- Closes the gap under the front of a floor robot's chassis pan, behind the bumper and above the brush deck.
- Datum: z = 0 on the pan's underside, x from the centre line, y rearward from the bumper's front face at rest.
- Screws come down through the 3 mm pan at (±25, 39), (±150, 92) and (±178, 202). They are 4.2 × 16 tapping screws.
- The bumper's lower edge is at z = −3. It slides back by 15 mm, and nothing may be struck or rubbed.
- The brush deck's top rises to z = −33. Two stops on it, 22 mm wide, rise to the pan at about (±108, 80).
- Rollers on the deck rise beside the part, from x = ±200 outward at y = 106.
- Wet, dirty surroundings; light knocks.
- 1,500 a year; the press takes 450 mm across.

The part must hide the gap yet leave the middle open for the deck's stops. That makes it a curved valance, 394 mm wide, which still fits the press. It is moulded in PC-ABS with its screw bosses.

The section is an angle: an outer wall 21.5 mm high and a flange 16 mm wide, both about 2.5 mm thick. The wall ends at z = −25, 8 mm above the raised deck. Its front lies about 17 mm behind the bumper's face, so a full 15 mm stroke doesn't reach it.

The flange's top is at z = −3.5, and the bumper slides over it with 0.5 mm to spare. Six bosses therefore rise 3.5 mm to the pan. They run 13 mm deep, the length of screw that comes through the sheet. Pads 20 mm across tie them to the flange. The outer wall has 1° of draft.

The model, in CadQuery:

```python
"""Chin. The dark valance under the pan; it runs back past the deck's rollers, and stands so far behind the bumper's face that a bump never reaches it.
The origin lies on the floor under the drive axle: the pan's underside is at z = 160, and the bumper's front face at y = -627. The axes point as in the brief."""

import math
import cadquery as cq

MOULD_WALL, TAPER, RIB_TAPER = 2.5, math.tan(math.radians(1)), math.tan(math.radians(0.6))  # moulded pieces: their wall, and the draft of walls and of ribs
CHIN, CHIN_Z = [(0, -617, 260), (130, -587, 110), (197, -524, 50), (197, -408, 0)], (135, 156.5)
CHIN_SCREWS = [(25, -588), (150, -535), (178, -425)]
PAN_Z = 160
BOSS_PILOT = 3.4
BOSS_D = 7.5
Z = cq.Vector(0, 0, 1)


def outline(corners, z, grow=0):
    """A wire at height z through corners (x, y, radius), rounded where a radius is given, and moved outward."""
    points, turns, edges = [cq.Vector(x, y, z) for x, y, _ in corners], [], []
    for k, (point, (_, _, radius)) in enumerate(zip(points, corners)):
        before = (point - points[k - 1]).normalized().cross(Z)
        after = (points[(k + 1) % len(points)] - point).normalized().cross(Z)
        mitre = (before + after) * (1 / (1 + before.dot(after)))
        if radius:
            centre = point - mitre * radius
            turns.append([centre + way * (radius + grow) for way in (before, (before + after).normalized(), after)])
        else:
            turns.append([point + mitre * grow])
    for turn, following in zip(turns, turns[1:] + turns[:1]):
        if len(turn) == 3:
            edges.append(cq.Edge.makeThreePointArc(*turn))
        edges.append(cq.Edge.makeLine(turn[-1], following[0]))
    return cq.Wire.assembleEdges(edges)


def both_sides(half):
    """A symmetric outline from the corners of its +x half."""
    return list(half) + [(-c[0], *c[1:]) for c in reversed(half) if c[0]]


def drafted(corners, start, end, grow=0, slope=TAPER):
    """A prism that narrows from start to end, so that it leaves its mould."""
    stations = sorted([(start, grow), (end, grow - slope * abs(end - start))])
    return cq.Workplane(obj=cq.Solid.makeLoft([outline(corners, z, by) for z, by in stations], True))


def pegs(d, start, end, spots):
    """Round bosses with draft, of diameter d at their end."""
    length = abs(end - start)
    way = cq.Vector(0, 0, math.copysign(1, end - start))
    peg = cq.Solid.makeCone(d / 2 + RIB_TAPER * length, d / 2, length, cq.Vector(0, 0, start), way)
    return cq.Workplane("XY").pushPoints(spots).eachpoint(lambda spot: peg.moved(spot))


def pilots(mouth, end, spots, d=BOSS_PILOT):
    """Cored holes with draft, of diameter d half way down."""
    return pegs(d - RIB_TAPER * abs(end - mouth), mouth, end, spots)


def mirrored(spots):
    """Each spot, and its image across x = 0."""
    return [(side * x, y) for x, y in spots for side in (1, -1)]


(low, top), shape, screws_ = CHIN_Z, both_sides(CHIN), mirrored(CHIN_SCREWS)
room = both_sides([*CHIN[:-1], (CHIN[-1][0], -300, 0)])
opening = cq.Solid.extrudeLinear(outline(room, low, -16), [], cq.Vector(0, 0, top - low))
pads = cq.Workplane("XY", origin=(0, 0, top - MOULD_WALL)).pushPoints(screws_).circle(20 / 2).extrude(MOULD_WALL)

chin = (
    drafted(shape, top, low)
    .faces("<Z").edges().fillet(1.2)
    .cut(drafted(room, low, top - MOULD_WALL, -MOULD_WALL, RIB_TAPER))
    .cut(cq.Workplane(obj=opening))
    .union(pads)
    .union(pegs(BOSS_D, top, PAN_Z, screws_))
    .union(pegs(BOSS_D, top, PAN_Z - 13, screws_))
    .cut(pilots(PAN_Z, PAN_Z - 13, screws_))
)

result = chin
```
